To keep broth hot, an open kettle of 475 mm outside and 471 mm inside diameter needs a lid that an arm lifts through 90°, 60 of them a year. Taking the kettle's axis and rim as datum, the lid is clamped at its centre with its top face 44 mm up, between a pad of 80 mm above and a flange of 64 mm below, round a 36 mm boss with four M5 screws on a 52 mm circle; the arm's hinge is 402 mm to the side and 77 mm above the rim, and a worktop lies 25 mm below the rim. It rests on the rim with about 60 N, and condensate should fall back into the kettle.

Weight counts, since the arm lifts the lid at 402 mm, so I spin it from 1.2 mm 304 and polish it. The shape gives the stiffness: a flat crown of 240 mm for the clamp, a cone falling 42 mm, a flat brim and a 12 mm skirt.

The cone ends at a radius of 228 mm, inside the kettle's 235.5 mm wall, so condensate running down it drips back into the broth. The brim then lies over the rim. With the top face 44 mm up, its underside is still 0.8 mm above the rim, so the arm has to come down about 0.1° further for the lid to rest.

The skirt hangs 10 mm below the rim and 15 mm above the worktop. As the lid starts to open, the skirt's near side moves about 6 mm toward the kettle before it is clear of the rim. At 510 mm outside diameter it has 16 mm there.

Opened to 90° in one move, a plain lid would miss the need for condensate: it stands on edge with the skirt's lowest edge 77 mm outside the kettle, and what still clings to the underside drips on the worktop. A stop at 30° on the way up isn't enough for it. That edge then hangs 4 mm inside the kettle's wall at its lowest point, but more than about 22° round the skirt from there, to either side, it is no longer inside the wall.

So a half ring of the same sheet hangs under the brim on the hinge's side. It starts at a radius of 230 mm and leans in by 20 mm as it falls 20 mm. It is welded on without a gap before polishing, and adds 0.18 kg. With the lid at 30° the ring still slopes down to its lower edge, which is at least 25 mm inside the wall all along, so the water drips into the kettle wherever it runs off. I ask the designer of the arm's motion for a stop at 30° on the way up, until the dripping ends. Past 45° the ring becomes a trough, which keeps late drops until the lid closes. What forms on the brim outside the ring, a strip of 5.5 mm inside the wall and about 2% of the underside, still drips on the worktop. The lid must be screwed on with the ring toward the hinge.

The model below still has the lid's top face 44 mm above the rim, not yet lowered to rest on it.

The centre hole is 36.4 mm, with four 5.5 mm holes for the screws.

The part in CadQuery (millimetres):

```python
"""Lid. The origin is on the kettle's axis, in the crown's top face, 44 above the rim; z points up, and x away from the arm's hinge."""

from math import atan2, tan
import cadquery as cq

CLEAR = {3: 3.4, 4: 4.5, 5: 5.5, 6: 6.6, 8: 9.0}
BOSS_PILOT = 36
BOSS_PCD = 52
LID_D, LID_T, LID_CROWN_D, LID_BRIM_D, LID_H, LID_SKIRT = 510, 1.2, 240, 456, 42, 12
DRIP_R, DRIP_H = 230, 20  # the drip ring's radius at the brim; it leans in as far as it hangs

BEND_R = 5  # inside radius
SLOPE = atan2(LID_H, (LID_BRIM_D - LID_CROWN_D) / 2)
MITRE = LID_T * tan(SLOPE / 2)  # how far the underside's corners lie inward of the top's


def outline(*corners):
    """A closed sketch through (x, y), or (x, y, radius) where the corner is rounded."""
    points = [c[:2] for c in corners]
    sketch = cq.Sketch().polygon(points + points[:1])
    for x, y, radius in (c for c in corners if len(c) == 3):
        sketch = sketch.reset().vertices(cq.selectors.NearestToPointSelector((x, y, 0))).fillet(radius)
    return sketch.reset()


LID_SECTION = outline(
    # top face, from the skirt to the pilot hole
    (LID_D / 2, -LID_H - LID_SKIRT),
    (LID_D / 2, -LID_H, BEND_R + LID_T),
    (LID_BRIM_D / 2, -LID_H, BEND_R),
    (LID_CROWN_D / 2, 0, BEND_R + LID_T),
    (BOSS_PILOT / 2 + 0.2, 0),
    # underside, back to the skirt
    (BOSS_PILOT / 2 + 0.2, -LID_T),
    (LID_CROWN_D / 2 - MITRE, -LID_T, BEND_R),
    (LID_BRIM_D / 2 - MITRE, -LID_H - LID_T, BEND_R + LID_T),
    (LID_D / 2 - LID_T, -LID_H - LID_T, BEND_R),
    (LID_D / 2 - LID_T, -LID_H - LID_SKIRT),
)
DRIP_FOOT = 0.1 - LID_H - LID_T  # just inside the brim's underside, for the weld
DRIP_LEAN = LID_T / 2**0.5  # the sheet's thickness, across the 45 degree lean


def make_lid():
    lid = cq.Workplane("XZ").placeSketch(LID_SECTION).revolve(360, (0, 0, 0), (0, 1, 0))
    # the half toward the hinge
    drip = (
        cq.Workplane("YZ")
        .polyline([
            (DRIP_R - DRIP_H, DRIP_FOOT - DRIP_H),
            (DRIP_R, DRIP_FOOT),
            (DRIP_R - DRIP_LEAN, DRIP_FOOT + DRIP_LEAN),
            (DRIP_R - DRIP_H - DRIP_LEAN, DRIP_FOOT - DRIP_H + DRIP_LEAN),
        ])
        .close()
        .revolve(180, (0, 0, 0), (0, 1, 0))
    )
    holes = cq.Workplane("XY").polarArray(BOSS_PCD / 2, 45, 360, 4).circle(CLEAR[5] / 2).extrude(-LID_T)
    return lid.union(drip).cut(holes)


result = make_lid()
```
